Please design a pressure housing for a small camera outside an underwater robot, for 100 m and salt water. Two a year.

Measure from the front end. The camera module is 16 across and 30 long, with its lead at the back, and should sit within 1 mm of the window. The window is a disc, 19.9 x 8, with an O-ring 20.6 across when free, centred 5 mm behind its front face. A bore circlip for 22 mm holds it in at the surface. At the back a cable gland with an M10 shank, 18 long, seals on an 11 x 2 O-ring.

The housing lies in a cradle of 13 radius, held by two ties at 22 and 46. The cradle has a flat land, 12 from the axis, from 14.2 to 53.8, which must stop it turning and sliding. Up to 75 mm of length is free.

At 1.0 MPa the window is pushed in with about 310 N, so it rests on a shoulder where the bore steps from 20 to 16.2. The circlip only holds it at the surface.

The mouth is 22 wide, so the O-ring passes the circlip's groove untouched. A short cone then squeezes it into the 20 bore. The module stops on a second step at 41.8, which leaves its front 0.8 mm behind the window. Behind it a 14 mm bore leaves room for the lead and the end of the gland's shank.

The outside is 26 x 68. The back is 14 thick and tapped M10, with a recess for the gland's ring. A milled flat, 1 deep from 14 to 54, drops over the cradle's land and keys it both ways.

6061-T6 is turned from both ends and anodised all over.

CAD program (CadQuery, mm):

```python
"""Camera housing."""

import cadquery as cq

EDGE = 0.4  # broken edges and lead-ins
PORT_M, PORT_HOLE, PORT_PLAIN = 10, 10.2, 4
PORT_RECESS, PORT_RECESS_H = 15.2, 1.6  # seat of an O-ring 11 x 2
CAMERA_D = 26
CAMERA_L = 68
CAMERA_BACK = 14
CAMERA_FLAT, CAMERA_FLAT_ZS = 1, (14, 54)  # keys the housing in its cradle
WINDOW_D = 20
WINDOW_Z = 3
WINDOW_T = 8
CAMERA_MOUTH, CAMERA_LEAD_ZS = 22, (3.3, 6)  # the O-ring passes the circlip's groove without touching
CLIP_GROOVE_W = 1.1
CLIP_Z = WINDOW_Z - 0.2
WINDOW_CLIP = (23, 4.2, 2.5)
MODULE_D, MODULE_L, LENS_GAP, CAMERA_ROOM = 16, 30, 0.8, 14


def half_section(points):
    """The (radius, z) outline of a turned piece."""
    return cq.Workplane("XZ").polyline(points).close()


MODULE_Z = WINDOW_Z + WINDOW_T
CAMERA_INSIDE = [(CAMERA_MOUTH / 2 + 0.2, 0), (CAMERA_MOUTH / 2, 0.2), (CAMERA_MOUTH / 2, CAMERA_LEAD_ZS[0]), (WINDOW_D / 2, CAMERA_LEAD_ZS[1]), (WINDOW_D / 2, MODULE_Z),
                 (MODULE_D / 2 + 0.1, MODULE_Z), (MODULE_D / 2 + 0.1, MODULE_Z + MODULE_L + LENS_GAP), (CAMERA_ROOM / 2, MODULE_Z + MODULE_L + LENS_GAP)]

inside = half_section(
    [(0, 0), *CAMERA_INSIDE, (CAMERA_ROOM / 2, CAMERA_L - CAMERA_BACK), (0, CAMERA_L - CAMERA_BACK)]
).revolve(360, (0, 0), (0, 1))
clip_groove = cq.Workplane("XY", origin=(0, 0, CLIP_Z)).circle(WINDOW_CLIP[0] / 2).extrude(-CLIP_GROOVE_W)
flat = cq.Workplane("XY", origin=(0, -CAMERA_D / 2, CAMERA_FLAT_ZS[0])).box(
    CAMERA_D, 2 * CAMERA_FLAT, CAMERA_FLAT_ZS[1] - CAMERA_FLAT_ZS[0], centered=(True, True, False)
)

housing = (
    cq.Workplane("XY")
    .circle(CAMERA_D / 2)
    .extrude(CAMERA_L)
    .edges("%CIRCLE")
    .chamfer(EDGE)
    .cut(inside)
    .cut(clip_groove)
    .cut(flat)
    .faces(">Z")
    .workplane(origin=(0, 0, CAMERA_L))
    .hole(PORT_M, CAMERA_BACK)
    .faces(">Z")
    .workplane(origin=(0, 0, CAMERA_L))
    .cboreHole(PORT_HOLE, PORT_RECESS, PORT_RECESS_H, PORT_PLAIN)
)

result = housing
```
